A robot's upper arm has two side plates with an open gap between them. Near the shoulder, a servo's lead runs down this gap and needs a cover that visitors can see through. Distances run down the arm from the shoulder's lift axis, and outward from that axis.

- Side plates: 4 mm thick, inner faces 64 mm apart. Each has a slot 16.4 mm long and 4.4 mm wide, centred 48 mm down and 13 mm outward.
- The lead's outer side lies 10.8 mm outward.
- The shoulder's yoke takes the room above 32 mm down; a servo's case begins at 76 mm.
- Load: a finger's push.
- One side plate is screwed on before this part goes in, and the other after it.
- 10 a year.

A clear flat plate is all this needs, so I laser-cut it from 4 mm extruded acrylic. Extruded sheet keeps its thickness within 0.2 mm; cast sheet may be 0.8 mm over, and then won't enter the 4.4 mm slots. The laser leaves a clean, bright edge, which shows here.

The body is 63.6 mm wide, 0.2 mm short of each side plate, and runs from 34 to 62 mm down the arm. That clears the yoke above and the servo's case below. A 16 mm tab on each side goes through the plate's slot and ends flush with its outer face, 72 mm over both.

The slots are 0.4 mm larger than the tabs in both directions. The window is therefore held without screws or glue, and without strain, which matters because acrylic cracks from tight holes. Its inner face lies 11 mm outward, just over the lead, so the lead can't bow out of the arm.

The model, in build123d:

```python
"""Arm window. The lift axis is at y = 0 and the arm runs toward -y; z = 0 is the inner face, 11 mm outward from that axis."""

from build123d import *

ARM_T = 4
ARM_HALF = 32
WINDOW = (34, 62)
WINDOW_TAB = (40, 56)


def block(x, y, z, mode=Mode.ADD):
    with Locations((sum(x) / 2, sum(y) / 2, sum(z) / 2)):
        Box(abs(x[1] - x[0]), abs(y[1] - y[0]), abs(z[1] - z[0]), mode=mode)


with BuildPart() as part:
    block((0.2 - ARM_HALF, ARM_HALF - 0.2), (-WINDOW[1], -WINDOW[0]), (0, ARM_T))
    block((-ARM_HALF - ARM_T, ARM_HALF + ARM_T), (-WINDOW_TAB[1], -WINDOW_TAB[0]), (0, ARM_T))

result = part.part
```
